- Outer seal of a model excavator's wheel drive. It keeps sand and wet soil away from a row of thin ball bearings that have light seals of their own.
- It fills the ring-shaped space between a fixed steel hub, 32.2 mm across, and a steel ring with a 35.2 mm bore that turns with the wheel.
- The space is 2 mm long. The first bearing closes one end. At the other, a 33.4 mm step on the hub covers the inner part, and beyond it a 0.4 mm slit leads outside.
- The turning ring comes in two halves, laid round the seal from the sides.
- Up to 43 rpm, both ways. Drag must stay small beside 4.4 N m.
- Made 1,000 times a year.

Sliding speed is only π × 32.2 mm × 43 / 60 = 72 mm/s, slow enough for felt. Soaked in grease, it catches sand, and it needs neither a mould nor a finely ground lip track.

The ring is cut by laser from 2 mm sheet, the length of the space. Its bore is 31.9 mm on the 32.2 mm hub and its outside 35.5 mm in the 35.2 mm bore. The 1.8 mm wall is thus squeezed to 1.5 mm, by 17%, which keeps contact as the felt wears.

It can stay an unbroken ring: it slips over the hub whole, and the two halves then close round it. Their squeeze carries it round with the wheel, so it rubs on the smooth hub and not at the halves' joints.

The part in FreeCAD (millimetres):

```python
"""Felt ring."""

import FreeCAD as App
import Part
from FreeCAD import Vector

INNER_LAND_D = 32.2
OUTER_LAND_D = 35.2
RING_T = 2
RING_BORE = OUTER_LAND_D
FELT_SQUEEZE = 0.3

felt = Part.makeCylinder((RING_BORE + FELT_SQUEEZE) / 2, RING_T)
felt = felt.cut(Part.makeCylinder((INNER_LAND_D - FELT_SQUEEZE) / 2, RING_T + 2, Vector(0, 0, -1)))

result = felt
Part.show(result)
```
